The robot's face is a shell with two dark windows, and a depth camera 58 mm wide looks out through each. No screw may show from the front.

Heights are above the floor; other sizes are from the head's middle plane, and forward from the hip line.

- Mast: an 8 mm plate, front face 14 mm forward. It has 3.4 mm holes at ±24 mm, heights 1556 and 1632, for 2.9 × 19 tapping screws from behind.
- Lower window: 2 mm acrylic, 84 × 25 mm with round ends, bent to 59 mm radius, front 94.5 mm forward at height 1584.
- Upper window: the same sheet, 64 × 19 mm, 66 mm radius, leaning back 26°, front 77.3 mm forward at height 1670.
- Cameras: 17 mm high and 17 mm deep. The lower one's front has its middle 81 mm forward at height 1588 and looks 30° down; the upper one's is 63 mm forward at height 1670 and looks level.
- The jaw, and above height 1621 the back of the head, join along a bent line: 66 mm forward at height 1510, 52 mm at 1560, 40 mm at 1610, 36 mm at 1660 and 27 mm at the crown, 1700. The face's lower edge is at height 1502; there the jaw's chin rises into it to 1510, 33 mm wide at the edge and 26 mm at its top.

Both windows are glued in. We build 100 heads a year.

Two curved window seats that face different ways, plus long posts behind, would make a costly mould for 100 pieces. Printed in PA12 with a 2.4 mm wall, the face needs no tooling.

Each window lies in a rebate whose floor is 2 mm, the acrylic's thickness, under the pane's front. The pane is a plain cylinder and the skin is not, so its front ends between level with the skin and nearly 2 mm below it, deepest towards the ends. The rebate leaves 0.3 mm round the pane. The opening behind it is 2 mm smaller all round than the pane, which gives a ledge for the glue and hides the edge. The shell is thickened behind the ledge, so that 2 mm is left there, but for two small hollows, and at least 1.8 mm beside the rebate, a little less than the wall's 2.4 mm.

The lower camera's front would touch a plain ledge at the back of its upper edge, 24.5 mm to each side of the middle. So the ledge is hollowed from behind at these two spots, each about 5 mm long and 1.2 mm high. That leaves 0.7 mm round the camera, enough if the face and the camera's place are each 0.3 mm out. The ledge is still 0.95 mm thick at its thinnest, and its glue face stays whole.

Four posts of 9 mm run from the skin back to the mast. Screws come through the mast from behind and bite 11 mm into 2.3 mm pilot holes, so the front stays clean.

Shallow lines 1 mm deep mark brow and cheeks; they are styling.

The part in FreeCAD (millimetres):

```python
"""Face."""

import math
import FreeCAD as App
import Part
from FreeCAD import Vector

MAST = dict(y=(-14, -6))
FACE_POSTS = [(x, z) for x in (-24, 24) for z in (1556, 1632)]
WALL = 2.4
HEAD_ROWS = [(1482, 24, -80, -18, .6, .42), (1497, 39, -87, 14, .42, .42), (1525, 50, -91, 38, .42, .42),
             (1560, 57, -94, 54, .48, .42), (1600, 59, -95, 62, .52, .42), (1640, 56, -88, 58, .54, .42),
             (1672, 48, -77, 44, .56, .42), (1691, 35, -62, 26, .5, .42), (1700, 14, -36, 0, .42, .42)]
LINE = dict(w=2)
CHEEK_LINE = [(43, 1566), (41, 1548), (23, 1515)]
TIE = dict(pilot=2.3)
VISOR = dict(y=-94.5, z=1584, w=84, h=25, r=59, lean=0)
BROW = dict(y=-77.3, z=1670, w=64, h=19, r=66, lean=26)
PANE_T = 2
# The cameras' width, depth and height; where the lower one's front stands, and its tilt; the room round it
CAMERA, LOWER_CAMERA, CAMERA_PLAY = (58, 17, 17), dict(y=-81, z=1588, tilt=30), .7
FACE_LINE = [(-120, 1503), (-74, 1502), (-66, 1510), (-52, 1560), (-40, 1610), (-36, 1660), (-22, 1720), (-120, 1720)]
CHIN = [(-22, 1490), (22, 1490), (13, 1510), (-13, 1510)]
BROW_LINE = [(-100, 1606), (-100, 1603), (-76, 1603), (-30, 1596), (-30, 1599), (-76, 1606)]
X, Y, Z = Vector(1, 0, 0), Vector(0, 1, 0), Vector(0, 0, 1)
FAR = 400


def polar(r, degrees):
    return r * math.cos(math.radians(degrees)), r * math.sin(math.radians(degrees))


def polygon(points):
    """A flat face through 3D corners."""
    return Part.Face(Part.makePolygon([*points, points[0]]))


def side_prism(points):
    """An outline drawn from the side (y, z), extruded right across."""
    return polygon([Vector(-FAR, y, z) for y, z in points]).extrude(X * (2 * FAR))


def rod(d, x, y, z, length):
    """A rod that runs forward from y."""
    return Part.makeCylinder(d / 2, length, Vector(x, y, z), Vector(0, -1, 0))


def even(rows, step):
    """Rows at even steps, on curves that pass through the given ones and never overshoot them."""
    steps = [math.hypot(b[0] - a[0], max(abs(v - u) for u, v in zip(a[1:], b[1:]))) for a, b in zip(rows, rows[1:])]
    rates = [[(v - u) / h for u, v in zip(a, b)] for a, b, h in zip(rows, rows[1:], steps)]
    slopes = [rates[0],
              *([2 * p * q / (p + q) if p * q > 0 else 0 for p, q in zip(a, b)] for a, b in zip(rates, rates[1:])),
              rates[-1]]
    out, count = [], max(round(sum(steps) / step), 8)
    for i in range(count + 1):
        s, k = i * sum(steps) / count, 0
        while k < len(steps) - 1 and s > steps[k]:
            s, k = s - steps[k], k + 1
        t, h = s / steps[k], steps[k]
        out.append([(1 + 2 * t) * (1 - t) ** 2 * a + t * (1 - t) ** 2 * h * p
                    + t * t * (3 - 2 * t) * b + t * t * (t - 1) * h * q
                    for a, b, p, q in zip(rows[k], rows[k + 1], slopes[k], slopes[k + 1])])
    return out


def limb_section(w, front, back, square_front, square_back):
    mid = (front + back) / 2
    return [(w * square_front, front), (w, mid + (front - mid) * square_front),
            (w, mid + (back - mid) * square_back), (w * square_back, back)]


def hull(rows, wall=0.0, step=13):
    """A smooth solid along z, each section a spline inside the polygon that limb_section() gives for x > 0.
    With wall it is the room inside."""
    if wall:
        ends = []
        for a, b in ((rows[0], rows[1]), (rows[-1], rows[-2])):
            t = wall / abs(b[0] - a[0])
            ends.append([u + (v - u) * t for u, v in zip(a, b)])
        rows = [ends[0], *rows[1:-1], ends[1]]
    rows = even(rows, step)
    rims = [[Vector(x, y, row[0]) for x, y in limb_section(*row[1:])] for row in rows]
    rims = [[Vector(-rim[0].x, rim[0].y, rim[0].z), *rim, Vector(-rim[-1].x, rim[-1].y, rim[-1].z)] for rim in rims]
    wires = []
    for k, rim in enumerate(rims):
        below, above = rims[max(k - 1, 0)], rims[min(k + 1, len(rims) - 1)]
        sides = []  # each side of the polygon, moved in by the wall where the skin leans
        for i in range(len(rim) - 1):
            inward = Z.cross(rim[i + 1] - rim[i])
            inward.normalize()
            rise = above[i] + above[i + 1] - below[i] - below[i + 1]
            sides.append((inward, wall * min(math.hypot(1, rise.dot(inward) / rise.z), 2.4)))
        points = []
        for p, (m, a), (n, b) in zip(rim[1:], sides, sides[1:]):
            c = m.dot(n)
            points.append(p + m * a + (n - m * c) * ((b - a * c) / max(1 - c ** 2, .25)))
        back = Vector(0, points[-1].y, points[0].z)
        net = [back, *(Vector(-p.x, p.y, p.z) for p in reversed(points)), *points, back]
        curve = Part.BSplineCurve()
        curve.buildFromPolesMultsKnots(net, [3] + [1] * (len(net) - 3) + [3],
                                       [float(i) for i in range(len(net) - 1)], False, 2)
        wires.append(Part.Wire([curve.toShape()]))
    return Part.makeLoft(wires, True, False, False, 8)


def slot(a, b, width, start, end):
    """A round-ended slot between two centres (x, z), extruded along y from start to end."""
    a, b = Vector(a[0], start, a[1]), Vector(b[0], start, b[1])
    along = b - a
    along.normalize()
    along = along * (width / 2)
    across = Y.cross(along)
    wire = Part.Wire([Part.makeLine(a - across, b - across),
                      Part.Arc(b - across, b + along, b + across).toShape(),
                      Part.makeLine(b + across, a + across),
                      Part.Arc(a + across, a - along, a - across).toShape()])
    return Part.Face(wire).extrude(Y * (end - start))


def head_skin(wall=0.0):
    return hull(HEAD_ROWS, wall, step=12)


def sunk_line(points, below, start, end):
    """A shallow line in a skin, seen along y; below is the skin so much deeper."""
    strokes = [slot(a, b, LINE["w"], start, end) for a, b in zip(points, points[1:])]
    return strokes[0].fuse(strokes[1:]).removeSplitter().cut(below)


def face_zone():
    chin = polygon([Vector(x, -FAR, z) for x, z in CHIN]).extrude(Y * (FAR - 60))
    return side_prism(FACE_LINE).cut(chin)


def window_seat(w):
    return App.Placement(Vector(0, w["y"], w["z"]), App.Rotation(X, -w["lean"]))


def pane_end(w, r, grow=0.0):
    """From a window's middle to the centre of its round end, at that radius."""
    return (w["w"] / 2 + grow) * r / w["r"] - w["h"] / 2 - grow


def pane(w, deep, thick, grow=0.0):
    """A window's outline on its cylinder, from so deep under its front outward, with its edges square to the cylinder."""
    r = w["r"] - deep
    end, high = pane_end(w, r, grow), w["h"] / 2 + grow
    steps = [i / 24 for i in range(25)]
    faces, rims = [], []
    # The outline, spread from the cylinder's axis onto a flat behind the pane and one in front of it
    for d in (r / 2, r + thick + 1):
        curves, corners = [], []
        for s in (-1, 1):
            points = []
            for t in steps:
                u, v = polar(high, 180 * t - 90)
                points.append(Vector(s * d * math.tan(math.asin((end + u) / r)), w["r"] - d, v))
            curve = Part.BSplineCurve()
            curve.interpolate(Points=points, Parameters=steps)
            curves.append(curve.toShape())
            corners.append((points[0], points[-1]))
        (left_low, left_high), (right_low, right_high) = corners
        faces.append(Part.Face(Part.Wire([curves[0], Part.makeLine(left_low, right_low),
                                          curves[1], Part.makeLine(right_high, left_high)])))
        rims.append((curves, corners))
    (back_curves, back), (front_curves, front) = rims
    for i in (0, 1):
        faces.append(polygon([back[0][i], back[1][i], front[1][i], front[0][i]]))
        faces.extend(Part.makeRuledSurface(back_curves[i], front_curves[i]).Faces)
    wedge = Part.makeSolid(Part.Shell(faces))
    base = Vector(0, w["r"], -w["h"])
    ring = Part.makeCylinder(r + thick, 2 * w["h"], base).cut(Part.makeCylinder(r, 2 * w["h"], base))
    return ring.common(wedge).transformed(window_seat(w).toMatrix())


def camera_room(c):
    """A camera with the room round it, which hollows the back of the window's ledge."""
    across, deep, high = CAMERA
    seat = App.Placement(Vector(0, c["y"], c["z"]), App.Rotation(X, c["tilt"]))
    end = (across - high) / 2
    room = slot((-end, 0), (end, 0), high + 2 * CAMERA_PLAY, -CAMERA_PLAY, deep)
    return room.transformed(seat.toMatrix())


face = head_skin().common(face_zone())
posts = [rod(9, x, MAST["y"][0], z, FAR) for x, z in FACE_POSTS]
ledges = [pane(w, 2 * PANE_T, 12, 2.2) for w in (VISOR, BROW)]
face = face.cut(head_skin(WALL).cut(posts + ledges))
face = face.fuse([rod(9, x, MAST["y"][0], z, 50) for x, z in FACE_POSTS]).removeSplitter()
face = face.cut([pane(w, PANE_T, 8, .3) for w in (VISOR, BROW)])
pilots = [rod(TIE["pilot"], x, MAST["y"][0] + 1, z, 13) for x, z in FACE_POSTS]
face = face.cut([pane(w, 2 * PANE_T + 1, 8, -2) for w in (VISOR, BROW)] + pilots)
face = face.cut(camera_room(LOWER_CAMERA))
below = head_skin(1)
face = face.cut([side_prism(BROW_LINE).cut(below),
                 *(sunk_line([(s * x, z) for x, z in CHEEK_LINE], below, -FAR, -60) for s in (-1, 1))])

result = face
Part.show(result)
```
